Twenty-four air tubes, and later perhaps one cable, leave a valve box through its side wall, which is 1.5 mm sheet steel, too thin to hold their fittings. Design the part inside that takes the threads. From the box's back and bottom, the wall has 10.5 mm holes in three columns, 26, 50 and 74 mm from the back. The outer columns start 88 mm up and the middle one 96 mm up, each with eight holes at 20 mm pitch. A 32.5 mm hole lies 46 mm from the back and 38 mm up. The fittings are M10 × 1 with 9 mm of thread, and the gland M32 × 1.5 with 10 mm. The lid closes the box 100 mm from the back, and the valves begin 36 mm inside the wall. Tubes get pulled in service. 120 boxes a year.

Sheet of 1.5 mm would give an M10 × 1 fitting one and a half turns. Twenty-four loose nuts would hold, but each needs a spanner inside a crowded box. One tapped plate replaces them all.

It is 6061, milled to 74 × 238 × 10 mm. Past the wall, a fitting has 7.5 mm of thread left and the gland 8.5 mm, so 10 mm of plate takes both in full. It also leaves 26 mm to the valves for the tubes to bend.

The plate has no screws of its own. Each fitting's hexagon bears on the outside of the wall and draws the plate against the inside, and together they clamp it. The outline keeps at least 10 mm of metal from hole edge to plate edge at the gland, and 7 mm at the small threads.

CAD program (build123d, mm):

```python
"""Port plate. The box's back lies at y = 290, its bottom at z = 602 and the outside of its side wall at x = 108."""

import math
from typing import NamedTuple
from build123d import *

DRILL_POINT, JIG_POINT = 140, 118
PITCH = {3: 0.5, 4: 0.7, 5: 0.8, 6: 1, 8: 1.25, 10: 1.5, 12: 1.75, 16: 2, 20: 2.5, 24: 3}


class Facing(NamedTuple):
    """A face square to an axis: the way it looks, and where it lies. Points on it are (x, y), (x, z) or (y, z)."""
    way: str
    at: float

    @property
    def out(self):
        return Vector(*(float(self.way[0] + "1") * (axis == self.way[1]) for axis in "XYZ"))

    @property
    def plane(self):
        return {"X": Plane.YZ.offset(self.at), "Y": Plane.XZ.offset(-self.at), "Z": Plane.XY.offset(self.at)}[self.way[1]]

    def sunk(self, depth):
        return Facing(self.way, self.at - depth * float(self.way[0] + "1"))

    def spot(self, point=(0, 0)):
        return Location(Plane(self.plane.from_local_coords(point), self.plane.x_dir, self.out))

    def spots(self, points):
        return [self.spot(p) for p in points]


BOX_X = (-292, 108)
BOX_T = 1.5
PUSH_INS = [(y, 690 + 20 * k + 8 * (c % 2)) for c, y in enumerate((316, 340, 364)) for k in range(8)]
PUSH_IN_THREAD, GLAND_THREAD, PORT_PLATE_T = 10, 32, 10
BOX_GLAND = (336, 640)
FEATURES = []  # what is cut into each piece, in order, for its programs


def note(kind, **sizes):
    FEATURES.append(dict(kind=kind, **sizes))


def outline(*corners, r=0):
    """A closed sketch through corners (u, v) or (u, v, radius). A radius that has no room is made smaller."""
    if sum(a[0] * b[1] - a[1] * b[0] for a, b in zip(corners, corners[1:] + corners[:1])) < 0:
        corners = corners[::-1]
    points, count = [Vector(*c[:2]) for c in corners], len(corners)
    runs = [points[(k + 1) % count] - points[k] for k in range(count)]
    turns = [math.radians(abs(runs[k - 1].get_angle(runs[k]))) for k in range(count)]
    backs = [(c[2] if len(c) > 2 else r) * math.tan(turn / 2) for c, turn in zip(corners, turns)]
    rooms = [min(1, (run.length - 0.2) / (backs[k] + backs[(k + 1) % count] + 1e-9)) for k, run in enumerate(runs)]
    bends = []
    for k, point in enumerate(points):
        back, into, away = backs[k] * max(0, min(rooms[k - 1], rooms[k])), runs[k - 1].normalized(), runs[k].normalized()
        bends.append([point - into * back, point + (away - into).normalized() * back * math.tan(turns[k] / 4), point + away * back] if back > 1e-3 else [point])
    edges = []
    for bend, after in zip(bends, bends[1:] + bends[:1]):
        edges += [Edge.make_three_point_arc(*bend)] if len(bend) > 1 else []
        edges.append(Edge.make_line(bend[-1], after[0]))
    return Face(Wire(edges))


def oblong(u0, u1, v0, v1, r=0):
    return outline((u0, v0), (u1, v0), (u1, v1), (u0, v1), r=r)


def spun(*profile, r=0):
    """The profile (radius, z), revolved about Z."""
    return Solid.revolve(Plane.XZ * outline(*profile, r=r), 360, Axis.Z)


def remove(solids):
    add(solids, mode=Mode.SUBTRACT)


def drill_point(side, d, depth):
    return [(d / 2, -depth), (0, -depth - d / 2 / math.tan(math.radians((DRILL_POINT if side.way else JIG_POINT) / 2)))]


def tapped(side, points, size, depth, pitch=None):
    step = pitch or PITCH[size]
    core = round((size - step) * 20) / 20
    tool = spun((0, 0), (size / 2, 0), (size / 2, -depth), (core / 2, -depth), *drill_point(side, core, depth + 2 * step))
    remove([at * tool for at in side.spots(points)])
    note("tap", side=side, points=points, size=size, depth=depth, pitch=step, core=core)


def blank(side, shape, thickness):
    """A piece milled from block: its outline, from that side down."""
    extrude(side.plane * shape, thickness, dir=-side.out)
    note("blank", side=side, shape=shape, thickness=thickness)


side = Facing("+X", BOX_X[1] - BOX_T)
with BuildPart() as plate:
    blank(side, oblong(302, 376, 614, 852, 4), PORT_PLATE_T)
    tapped(side, PUSH_INS, PUSH_IN_THREAD, PORT_PLATE_T + 2, 1)
    tapped(side, [BOX_GLAND], GLAND_THREAD, PORT_PLATE_T + 3, 1.5)

result = plate.part
```
